- Hood with a socket panel on a welding robot's elbow. Users plug in tools and air from behind and above. Positions are from the elbow axis and the arm's centre plane.
- Left: a 4 mm steel side plate, inner face 64 mm left. Its top edge is level at height 172.5, from 22 mm ahead to 18 mm behind the axis, then falls at 50° to height 104.5.
- Right: a motor's side, 31 mm right.
- Front: a casting rib starts 10 mm ahead of the axis. It is 55 to 42 mm left there, and its right side slants to 24 mm right at 100 mm ahead.
- To fit: two air unions (12 mm thread), a 24 mm round socket, and a 16 mm socket with two M3 screws on a 17 x 17 mm diagonal.
- Plugging by hand, spatter.
- 2,000 a year.

One sheet makes roof, panel and right cheek with two bends. The open left edge is TIG-welded to the side plate, which closes that side. I use 3 mm S235: it welds easily and stands the push of a plug.

The panel folds down 50° to follow the side plate. It is 85 mm long, which gives two rows: the air unions above, the two electrical sockets below. The right cheek folds down square, and its outer face stands 29 mm right, 2 mm off the motor.

The roof stops 7 mm ahead of the axis, 3 mm short of the rib. Only a narrow strip runs on along the side plate, 1.5 mm outside the rib, and a small tab on the rib's other side. The panel's right edge is relieved where the two bends come near each other, so the sheet doesn't tear.

The blank is laser-cut, bent and tumbled, since hands reach round it, and painted after welding.

The part in FreeCAD (millimetres):

```python
"""Connector box. x is to the right of the arm's centre plane and y ahead of the elbow axis; z = 0 is the roof's underside, 169 mm above that axis."""

import math
import FreeCAD as App
import Part
from FreeCAD import Vector

CLEAR = {3: 3.4, 4: 4.5, 5: 5.5, 6: 6.6, 8: 9, 10: 11, 12: 13.5, 16: 18}
CASING_WALL = -64
BOX_TOP, BOX_FRONT, BOX_RIDGE, BOX_RIGHT, PANEL_SLOPE, PANEL_LENGTH = 169, 22, -16, 26, 50, 85
AIR_OUTLETS, TOOL_SOCKET, AUX_SOCKET = [(-20, -19), (11, -19)], (6, -60), (-33, -56)
AUX_BOLTS = [(-8.5, -8.5), (8.5, 8.5)]


def shifted(spots, centre):
    return [(centre[0] + u, centre[1] + v) for u, v in spots]


def corners(points, r=0):
    """Start, middle and end of the arc at each corner (u, v) or (u, v, radius) of an outline."""
    found = []
    for before, here, after in zip(points[-1:] + points[:-1], points, points[1:] + points[:1]):
        p, radius = Vector(here[0], here[1], 0), here[2] if len(here) > 2 else r
        back = (Vector(before[0], before[1], 0) - p).normalize()
        ahead = (Vector(after[0], after[1], 0) - p).normalize()
        half = back.getAngle(ahead) / 2
        leg = radius / math.tan(half)
        middle = p + (back + ahead).normalize() * (radius / math.sin(half) - radius)
        found.append((p + back * leg, middle, p + ahead * leg))
    return found


def outline(points, r=0):
    arcs = corners(points, r)
    rim = []
    for (start, middle, end), following in zip(arcs, arcs[1:] + arcs[:1]):
        if (end - start).Length > 1e-6:
            rim.append(Part.Arc(start, middle, end).toShape())
        if (following[0] - end).Length > 1e-6:
            rim.append(Part.LineSegment(end, following[0]).toShape())
    return Part.Face(Part.Wire(rim))


K_FACTOR = 0.38


def allowance(t, angle=90):
    """Length of a bend in the flat; the inside radius is one thickness."""
    return math.radians(abs(angle)) * t * (1 + K_FACTOR)


def gain(t, angle=90):
    """How far a bend's line lies beyond the corner of its inside faces."""
    return allowance(t, angle) / 2 - t * math.tan(math.radians(abs(angle) / 2))


def connector_box_blank(t=3):
    """Roof, sloping panel and right cheek; the left cheek, which carries them, is welded on."""
    g, left, right = gain(t), CASING_WALL, BOX_RIGHT
    ridge = BOX_RIDGE - gain(t, PANEL_SLOPE)
    root, hem = ridge + allowance(t, PANEL_SLOPE) / 2 + 2, ridge - PANEL_LENGTH
    right_cheek = lambda y, z: (right + 2 * g + BOX_TOP - z, y)
    edge = [(left, BOX_FRONT, 1), (left, hem, 1), (right - 0.5, hem), (right - 0.5, ridge - 10), (right - t - 1, ridge - 5), (right - t - 1, root, 1),
            (*right_cheek(root, 164), 0), right_cheek(root - 5, 164), right_cheek(-68, 108), right_cheek(-40, 108), right_cheek(7, 152),
            (-23, 7, 1), (-23, 17), (-34, 17), (-34, 7, 1), (-56.5, 7, 1), (-56.5, BOX_FRONT, 1)]
    panel = lambda spots: shifted(spots, (0, ridge))
    holes = [(12.2, panel(AIR_OUTLETS)), (24.2, panel([TOOL_SOCKET])), (16.2, panel([AUX_SOCKET])), (CLEAR[3], panel(shifted(AUX_BOLTS, AUX_SOCKET)))]
    bends = [((right - t - 1, ridge), (left, ridge), -PANEL_SLOPE), ((right + g, 7), (right + g, root), -90)]
    return edge, holes, bends


# A flat blank on z = 0. Holes are (d, spots); a bend is (from, to, angle) and folds what lies left of it
t = 3
edge, holes, bends = connector_box_blank(t)

piece = outline(edge, 2).extrude(Vector(0, 0, t))
for d, spots in holes:
    for u, v in spots:
        piece = piece.cut(Part.makeCylinder(d / 2, 3 * t, Vector(u, v, -t)))

for a, b, angle in bends:
    a, b = Vector(*a, 0), Vector(*b, 0)
    half = allowance(t, angle) / 2
    along = (b - a).normalize()
    outward = Vector(0, 0, 1).cross(along)

    # The strip that becomes the bend
    start, end = a - along * 0.01, b + along * 0.01
    strip = Part.Face(Part.makePolygon([start - outward * half, end - outward * half, end + outward * half,
                                        start + outward * half, start - outward * half]))
    piece = piece.cut(strip.extrude(Vector(0, 0, t)))
    body, flange = sorted(piece.Solids, key=lambda s: (s.CenterOfMass - a).dot(outward))
    ends = [f for f in body.Faces if all(abs((v.Point - a).dot(outward) + half) < 1e-4 for v in f.Vertexes)]

    hinge = a - outward * half + Vector(0, 0, -t)
    turned = [f.revolve(hinge, along * -1, abs(angle)) for f in ends]
    # Takes a flange from the flat to its folded place
    folded = flange.translated(outward * (-2 * half)).rotated(hinge, along, angle)
    piece = body.multiFuse(turned + [folded]).removeSplitter()

result = piece
Part.show(result)
```
